On top of a forklift's lifting crosshead, a pulley guides a trailing cable, and a cheek on each side carries it. From the pulley's axis, the crosshead's flat top lies 85.4 mm below and is 69.85 mm long fore and aft. The pulley is 139 mm in diameter and 38 wide, on a 25 mm pin that must not turn; it has to come out for replacement without cutting anything. A cap, 32 mm long fore and aft, joins the cheeks 72 mm above the axis, close over the cable. A guard for the neighbouring lift chain sticks out from each cheek's outer face, 36 to 44 mm below the axis and 40 mm long. The cable pulls lightly, about 400 N on the pin. Two per truck make 120 a year.

The cable's pull is small, so stiffness and good seats decide this part. I take 15.9 mm S355 plate. It gives the 25 mm pin a long pressed seat, and a solid wall for the chain guard that is welded to it.

The foot is 64 mm long and stands on the crosshead's 69.85 mm top. The plate widens to 116 mm at the axis and narrows again to a flat top at 72 mm, where the cap lies.

With cap and crosshead in place, the opening between the cheeks is 157 mm high. The 139 mm pulley therefore slides in from the front after welding, and comes out the same way once its pin is drawn.

Both cheeks are the same flat part. The pivot is reamed through the pair after welding, so the pin runs square to the pulley. Plates cut with the finished 25 mm would leave no metal for that, so the hole is drawn and cut at 24 mm, 1 mm under size. After welding the pair is bored to 24.7 mm, which leaves the reamer 0.3 mm.

The model, in CadQuery:

```python
"""Pulley cheek."""

import cadquery as cq

T16 = 15.88
HEAD_Z = 1695  # height of the lift chains' axle in the crosshead
HEAD_H = 101.6
HEAD_BELOW = 65
PULLEY_CAP_Z = 72
PULLEY_BORE = 25  # finished: reamed through both cheeks after welding
PILOT_BORE = PULLEY_BORE - 1  # as the plate is cut
TOP_PULLEY_Z = HEAD_Z + 122

low = HEAD_Z + HEAD_H - HEAD_BELOW - TOP_PULLEY_Z

result = (
    cq.Workplane("XY")
    .polyline([(-32, low), (32, low), (32, -40), (58, 0), (30, PULLEY_CAP_Z), (-30, PULLEY_CAP_Z), (-58, 0), (-32, -40)])
    .close()
    .extrude(T16)
    .edges("|Z and >Y")
    .fillet(16)
    .faces(">Z")
    .workplane(origin=(0, 0, T16))
    .hole(PILOT_BORE)
)
```
